Design the shaft of a log grapple's vane motor. It carries the grapple below it and passes oil to the jaws. Heights are from the underside of the output flange.

- Flange, 0 to 68 mm: lock nut M50 × 1.5 with a tab washer in a 14 mm recess, a 51 mm hexagon bore up to 37, a 58 mm round bore above. The hub is slit, and two screws clamp it on the shaft.
- Needle bearings, 60 mm bore, centred at 99 and 220.
- Thrust bearing for the hanging load, 60 mm bore, 112 to 129. A ground ring on it, 60.1 mm inside and 78 mm outside, carries the rotor's underside at 131.02.
- A lighter thrust bearing for pushes from below, 60 mm bore, on the flange from 68 to 76.75.
- Shaft seal on the 60 mm journal, 80.5 to 83.7. It is in place before the shaft is lowered through it.
- Motor chamber from 131 to 175, least radius 52.5 mm; end play 0.055 mm in all.
- Eight vanes, 5.96 mm thick and 20 mm high, reach 63 mm radius and keep 9 mm of guidance. Their springs are 3.8 mm across.
- Rotary seals at 180, 191.5 and 203 part two oil lines. These leave at height 38 through opposite G3/8 ports, faces 25 mm from the axis.
- Loads: 900 N m, 30 kN hanging, and 5 kN sideways 342 mm below the datum.
- Top end below 233. 300 a year.

Sideways load governs: 5 kN × 441 mm is 2.2 kN m at the lower bearing, about 105 MPa in a 60 mm journal. 42CrMo4 also hardens for the needles to run on it. The shaft is turned in one piece with its rotor, then drilled, slotted, hardened and ground.

The rotor is 104 mm across, 0.5 mm inside the lands, and 43.945 mm long. Each vane slot ends in an 8 mm hole on a 69 mm circle. The hole rounds the root, clears the grinding wheel and seats the springs.

Where the rotor's faces meet the 60 mm journals, each corner has an undercut with 0.8 mm radii, 0.3 mm deep in both journal and face. No wheel can grind a sharp corner, the thrust ring's square edge would sit in the lower one, and the notch could crack the hardened shaft. Bending in the lower undercut is about 79 MPa. Its radius raises that about threefold, to 240 MPa, where the steel bears some 400 MPa in fatigue. The undercuts run only 1.3 mm along the journals, because one of 2.5 mm would leave the 2 mm thrust ring nothing to centre on.

A 58 mm round takes the flange's bending, and a 51 mm hexagon below it the torque. The hexagon runs out in 4 mm radii. A side slot holds the washer's tab.

Two 9 mm oil ways lie 10 mm each side of the axis. Each is drilled from both ends, because the shaft is 231 mm long, and has sunken plug threads. Two grooves, 54 mm at the floor, feed them between the seals. Their flared edges lead the seals over.

CAD program (CadQuery, mm):

```python
"""Rotor shaft."""

import math
import cadquery as cq


class Thread:
    def __init__(self, d, pitch, core):
        self.d, self.pitch, self.core = d, pitch, core


class Drilling:
    def __init__(self, at, way, d, depth, thread=None, tapped=0):
        self.at, self.way, self.d, self.depth = at, way, d, depth
        self.thread, self.tapped = thread, tapped


M10_FINE = Thread(10, 1, 9)
M50_FINE = Thread(50, 1.5, 48.5)
G38 = Thread(16.66, 1.337, 15.25)
UP, DOWN = (0, 0, 1), (0, 0, -1)
POINT = 0.3  # length of a 118 degree drill point, in diameters
EDGE = 0.5  # lead-in chamfer
RELIEF, UNDERCUT = 3, 2.3  # thread relief: width, and diameter under the thread's
SLIP = 0.04
HEAD_TURN = -3
HUB_H = 68
NUT_RECESS, SEAT_SIZE, SEAT_FLATS, SEAT_Z, RUN_OUT = (78, 14), 58, 51, 37, 4  # the hexagon carries the torque, the round above it the bending; the clamp takes up their play
TAB_W = 6
TAB_R = 22.5
OUTLET_Z = 38
OUTLET_FACE = 25
OUTLET_HOLE = 25
STACK = (75, 131, 175, 233)
ROTOR_R = 52
END_GAP, TOP_GAP = 0.02, 0.035  # under and over the rotor before the motor's housing is screwed together; the screws' squeeze comes off the upper one
JOURNAL = 60
SHAFT_Z = (1, 232)
VANES = 8
VANE_T = 6
ROOT_R, ROOT_D = 34.5, 8  # each vane slot is sawn into a drilled hole, which rounds its root and clears the grinding wheel
SWIVEL_SEALS, OIL_GROOVE, OIL_LEAD = (180, 191.5, 203), (54, 5), 1  # the oil grooves lie in the shaft, with lead-ins, and the feed holes open in their floors
OIL_D, OIL_Y, PLUG_L, PLUG_SPOT, PLUG_WELL = 5, 10, 8, 3, 5  # a plug's well is this much wider than its thread, and this deep
RING_Z, UPPER_Z = STACK[1:3]
RING_H = UPPER_Z - RING_Z
VANE_TURN = HEAD_TURN + 180 / VANES
SWIVEL_OIL = [(a + b) / 2 for a, b in zip(SWIVEL_SEALS, SWIVEL_SEALS[1:])]


def turned(points):
    """Turned piece, from the (radius, z) points of its half section."""
    return cq.Workplane("XZ").polyline(points).close().revolve(360, (0, 0, 0), (0, 1, 0))


def rounded(corners):
    """Upright polygon through (x, z) or (x, z, corner radius); the first corner is sharp."""
    outline = cq.Workplane("XZ").moveTo(*corners[0][:2])
    for before, corner, after in zip(corners, corners[1:], corners[2:] + corners[:1]):
        if len(corner) == 2:
            outline = outline.lineTo(*corner)
            continue
        at = cq.Vector(*corner[:2])
        back = (cq.Vector(*before[:2]) - at).normalized()
        on = (cq.Vector(*after[:2]) - at).normalized()
        leg = corner[2] / math.tan(back.getAngle(on) / 2)
        start, end = at + back * leg, at + on * leg
        outline = outline.lineTo(start.x, start.y).tangentArcPoint((end.x, end.y), relative=False)
    return outline.close()


def tapped(at, way, thread, length, depth=None):
    return Drilling(at, way, thread.core, depth or length + 2 * thread.pitch, thread, length)


def drill(body, holes):
    """Cuts drillings, with their points and threads, from the body."""
    for hole in holes:
        mouth = [(hole.thread.d / 2, 0), (hole.thread.d / 2, hole.tapped), (hole.d / 2, hole.tapped)] if hole.thread else [(hole.d / 2, 0)]
        tool = turned([(0, 0), *mouth, (hole.d / 2, hole.depth), (0, hole.depth + POINT * hole.d)])
        place = cq.Plane(hole.at, normal=hole.way).location
        body = body.cut(cq.Workplane(obj=tool.val().moved(place)))
    return body


def spot_face(body, at, way, d, length):
    """Cuts a flat-bottomed round from the body."""
    return body.cut(cq.Workplane(cq.Plane(at, normal=way)).circle(d / 2).extrude(length))


def band(bore, outside, start, width):
    return [(bore / 2, start), (outside / 2, start), (outside / 2, start + width), (bore / 2, start + width)]


SEAT_R, SEAT_END = SEAT_SIZE / 2, HUB_H - 2  # the seat passes through the seal untouched, and a slender cone leads on to the journal
# Grinding undercut between a journal and the rotor: radius, distance off the rotor's face, corner radius. It is short, so that the thrust ring still centres on the journal
CORNER = [(JOURNAL / 2, 1.3), (JOURNAL / 2 - 0.3, 0.8, 0.8), (JOURNAL / 2 - 0.3, -0.5, 0.8), (JOURNAL / 2 + 2, 0)]
LOWER_CORNER, UPPER_CORNER = ([(r, face + way * off, *root) for r, off, *root in CORNER] for face, way in ((RING_Z + END_GAP, -1), (UPPER_Z - TOP_GAP, 1)))
SHAFT_LOWER = [(M50_FINE.d / 2 - 1, SHAFT_Z[0]), (M50_FINE.d / 2, SHAFT_Z[0] + 1), (M50_FINE.d / 2, NUT_RECESS[1] + RELIEF), (SEAT_R, NUT_RECESS[1] + RELIEF + 2),
               (SEAT_R, SEAT_END), (JOURNAL / 2, SEAT_END + 3), *LOWER_CORNER, (ROTOR_R, RING_Z + END_GAP)]
SHAFT_UPPER = [(JOURNAL / 2 - 0.7, SHAFT_Z[1]), (JOURNAL / 2, SHAFT_Z[1] - 2), *UPPER_CORNER, (ROTOR_R, UPPER_Z - TOP_GAP)]
SHAFT_RELIEF = (M50_FINE.d - UNDERCUT, NUT_RECESS[1], RELIEF)
TAB_FLOOR, TAB_END = TAB_R - 0.5, NUT_RECESS[1] + 1
OUTLETS = [tapped(cq.Vector(0, s * OUTLET_FACE, OUTLET_Z), cq.Vector(0, -s, 0), G38, 12.2) for s in (-1, 1)]
SHAFT_WELLS = [Drilling(cq.Vector(0, s * OIL_Y, z), cq.Vector(*way), M10_FINE.d + PLUG_SPOT, PLUG_WELL) for z, way in zip(SHAFT_Z, (UP, DOWN)) for s in (-1, 1)]
SHAFT_WAYS = [tapped(well.at + well.way * PLUG_WELL, well.way, M10_FINE, PLUG_L + 3, SHAFT_Z[1] / 2 - PLUG_WELL + 2) for well in SHAFT_WELLS]  # from both ends
SHAFT_FEEDS = [Drilling(cq.Vector(0, s * JOURNAL / 2, z), cq.Vector(0, -s, 0), OIL_D - EDGE, JOURNAL / 2 - OIL_Y) for s, z in zip((1, -1), SWIVEL_OIL)]


def oil_groove(z):
    floor, half, r = OIL_GROOVE[0] / 2, OIL_GROOVE[1] / 2, JOURNAL / 2
    flank = [(floor, half), (r - OIL_LEAD, half), (r + OIL_LEAD, half + 2 * OIL_LEAD)]
    return turned([(x, z + dz) for x, dz in flank] + [(x, z - dz) for x, dz in flank[::-1]])


part = rounded([(0, SHAFT_Z[0]), *SHAFT_LOWER, *SHAFT_UPPER[::-1], (0, SHAFT_Z[1])]).revolve(360, (0, 0, 0), (0, 1, 0))
part = part.cut(turned(band(SHAFT_RELIEF[0], M50_FINE.d + 1, *SHAFT_RELIEF[1:])))
for z in SWIVEL_OIL:
    part = part.cut(oil_groove(z))

rotor_plane = cq.Workplane("XY", origin=(0, 0, RING_Z))
roots = rotor_plane.polarArray(ROOT_R, VANE_TURN, 360, VANES).circle(ROOT_D / 2).extrude(RING_H)
slots = rotor_plane.polarArray(ROTOR_R, VANE_TURN, 360, VANES).rect(2 * (ROTOR_R - ROOT_R), VANE_T).extrude(RING_H)
part = part.cut(roots.union(slots))

flat, top = (SEAT_FLATS - SLIP) / 2, SEAT_Z + 1 + RUN_OUT
side = rounded([(flat, 0), (JOURNAL, 0), (JOURNAL, top), (flat, top, RUN_OUT)]).extrude(SEAT_R, both=True)
for angle in range(30, 360, 60):
    part = part.cut(side.rotate((0, 0, 0), (0, 0, 1), angle))

part = part.cut(cq.Workplane("XZ").workplane(offset=TAB_FLOOR).slot2D(2 * TAB_END + TAB_W, TAB_W, 90).extrude(TAB_W))
for port in OUTLETS:
    part = spot_face(part, port.at, port.way * -1, OUTLET_HOLE, 5)
for well in SHAFT_WELLS:
    part = spot_face(part, well.at, well.way, well.d, well.depth)
part = drill(part, OUTLETS + SHAFT_WAYS + SHAFT_FEEDS)

result = part
```
